A drone's computer is cooled by a small fan under a grille in the roof. The space round the fan is full of warm air from other boards, and this piece must keep that air out of the fan's intake.

Datum: centre of the fan's top face.
- Fan: 30 x 30 mm, 6 mm thick, blowing down through a 28 mm bore. Its lead, two 0.8 mm wires side by side, leaves the middle of its -x side, 3.1 mm below the datum.
- Filter mesh under the roof: 3.2 mm above the datum.
- Grille opening: 64 mm wide, from 18.5 mm ahead of the fan's centre to 17.3 mm behind it.
- A step in the roof stands 17.5 mm behind the centre.
- The whole grille should feed the fan, since the mesh chokes it.
- It must come off without tools once the roof is lifted.
- 150 a year, in air of 40 °C or more.

With only 3.2 mm between fan and mesh there is no height for a funnel, so I make a shallow pan, 68 x 37.7 mm and 3.5 mm deep. It gathers air from about 64 x 34 mm, more than three times the fan's bore, and the mesh sees slower air and chokes it less.

The pan needs no screws. A square collar reaches 3 mm down round the fan, with 0.15 mm of play a side, and locates it. A plain lower edge would bite 0.3 mm into the fan's lead, so the collar has a notch there, 3 mm wide and 1 mm high. The opening above the fan is a 36 mm circle trimmed by that square, which leaves a small ledge at each corner. The pan rests on the fan's corners by these ledges and leaves the bore free. The roof above keeps it from lifting.

The rim stops 1 mm below the mesh and carries a self-adhesive strip of soft foam 2 mm thick, which the roof squeezes to half. A rim that only just touched the mesh would have nothing to squeeze. If the heights of the fan, the roof and the pan were then out by 0.3 mm together, either the pan would be pressed hard onto the fan, or a slit of 0.3 x 211 = 63 mm², a tenth of the bore's area, would let the warm air in. The foam fills any gap from 0.7 to 1.3 mm. It must be soft enough to push back with no more than 10 kPa; its 407 mm² then load the fan's corners with 4 N at most.

A rear wall of 1 mm would be too narrow for the foam to stand on, so it is 2 mm thick, like the other three. The step leaves no room behind it, so it grows inward. Its inner face is 15.2 mm behind the fan's centre, still clear of the bore, but the wall and its foam cover the last 2.1 mm of the grille's opening, 6% of it.

It carries only itself and the foam's push, so a floor and collar of 1 mm are enough: the foam on each side wall pushes with at most 0.01 x 2 x 37.7 = 0.75 N, 17 mm out from the collar, and bends the floor there with about 2 MPa, of the 48 or so that PA12 bears. Sintered PA12 gives the pan and the collar below it in one piece without a tool, and stands the warmth.

The part in CadQuery (millimetres):

```python
"""Fan duct. z = 0 is the mesh's lower face; the centre of the fan's top face is at (0, -71, -3.2), and ahead is -y."""

import cadquery as cq

PLATE = 2
BOARD = 1.6
DECK_TOP = PLATE / 2
ROOF = 2.4
GAP = 0.3
STEP_Y = -53.5
ROOF_Z = 33
GRILLE_HALF = 32
GRILLE_FRONT = -89.5
MESH, MESH_RIM = 0.3, 2
DUCT_Z, DUCT_DEPTH, DUCT_WALL, DUCT_MOUTH = ROOF_Z - ROOF - MESH, 4.5, 1, 36
SPACER = (5, 3)
STANDOFF = (5, 8)
COMPUTER_Y = -71
POWER_Z = DECK_TOP + SPACER[1]
COMPUTER_Z = POWER_Z + BOARD + STANDOFF[1]
CHIP_HEIGHT = 1.5
PAD_FITTED = 0.4
FAN_SINK = (30, 30, 10)
FAN_HEIGHT = 6
SINK_Z = CHIP_HEIGHT + PAD_FITTED
FOAM_ROOM = 1  # between rim and mesh, for a strip of soft foam 2 thick
LEAD_NOTCH = (3, 1)  # width and height


def block(half, front, rear, bottom, top):
    """A box on the centre line."""
    return (
        cq.Workplane("XY")
        .box(2 * half, rear - front, top - bottom, centered=False)
        .translate((-half, front, bottom))
    )


# A shallow pan through which the computer's fan draws outside air from the whole grille. It sits on the fan's corners, and the shell keeps it there
half, front, rear = GRILLE_HALF + MESH_RIM, GRILLE_FRONT - MESH_RIM, STEP_Y - GAP
fan, seat = FAN_SINK[0] + GAP, COMPUTER_Z + BOARD + SINK_Z + FAN_SINK[2] - DUCT_Z

collar = (
    cq.Workplane("XY", origin=(0, COMPUTER_Y, seat - FAN_HEIGHT / 2))
    .rect(fan + 2 * DUCT_WALL, fan + 2 * DUCT_WALL)
    .extrude(FAN_HEIGHT / 2 + DUCT_WALL)
)
pocket = (
    cq.Workplane("XY", origin=(0, COMPUTER_Y, seat - FAN_HEIGHT / 2))
    .rect(fan, fan)
    .extrude(FAN_HEIGHT / 2)
)
mouth = (
    cq.Workplane("XY", origin=(0, COMPUTER_Y, seat))
    .circle(DUCT_MOUTH / 2)
    .extrude(DUCT_WALL)
)
notch = (  # for the fan's lead
    cq.Workplane("XY", origin=(-fan / 2, COMPUTER_Y, seat - FAN_HEIGHT / 2))
    .rect(3 * DUCT_WALL, LEAD_NOTCH[0])
    .extrude(LEAD_NOTCH[1])
)

duct = (
    block(half, front, rear, -DUCT_DEPTH, -FOAM_ROOM)
    .cut(block(GRILLE_HALF, GRILLE_FRONT, rear - DUCT_WALL, DUCT_WALL - DUCT_DEPTH, 0))
    .union(collar)
    .cut(pocket)
    .cut(mouth)
    .union(block(half, rear - MESH_RIM, rear, -DUCT_DEPTH, -FOAM_ROOM))  # the rear wall, as wide as the foam; added last, so that the mouth doesn't undercut it
    .cut(notch)
)

result = duct
```
